The front wall of a cold telescope housing is painted black, and tape does not hold well enough on the paint. One seat for tape is needed there, to the right of centre.

- Datum: the wall's centreline and its lower edge.
- A strut bracket's edge runs upright at x = 156, from y = 116 to 246. Do not touch it.
- Available area: x = 100 to 156, y = 150 to 260.
- The wall is solid enough for M3 threads only within x = 109 to 153 and y = 175 to 253; beyond that it is a pocket with ribs.
- Nothing may stand proud of the seat's face, or the tape will lift.
- Load: tape only. Launch shaking at 15 g, then vacuum and about 80 K.
- One a year.

A flat plate is enough. It is laser-cut from 3 mm aluminium and left bare; being the same metal as the wall, it shrinks with it.

The pad is 44 mm wide, from x = 109 to 153, which leaves 3 mm to the strut bracket. It runs from y = 253 down to 156 at its lowest corner, with a slanted lower edge.

Four M3 screws hold it, at x = 119 and 143 and at y = 187 and 244, so every thread falls in solid wall. The tail below y = 175 only spans the pocket. The heads are countersunk flush for the tape. In 3 mm plate the countersink ends with about 1.3 mm of straight hole below it, so the head seats on a full cone and the edge is not a knife.

CAD program (FreeCAD, mm):

```python
"""Right side pad."""

import FreeCAD as App
import Part
from FreeCAD import Vector

PAD_T = 3
SIDE_PAD = [(109, 253), (153, 253), (153, 156), (135, 171), (109, 175)]
SIDE_PAD_SCREWS = [(119, 244), (143, 244), (119, 187), (143, 187)]
CLEARANCE = 3.4
SUNK_HEAD = 6.72


def countersink(x, y):
    hole = Part.makeCylinder(CLEARANCE / 2, PAD_T, Vector(x, y, 0))
    head = Part.makeCone(0, SUNK_HEAD / 2, SUNK_HEAD / 2, Vector(x, y, PAD_T - SUNK_HEAD / 2))
    return hole.fuse(head)


outline = Part.makePolygon([Vector(x, y, 0) for x, y in SIDE_PAD + SIDE_PAD[:1]])
pad = Part.Face(outline).extrude(Vector(0, 0, PAD_T))
for x, y in SIDE_PAD_SCREWS:
    pad = pad.cut(countersink(x, y))

result = pad
Part.show(result)
```
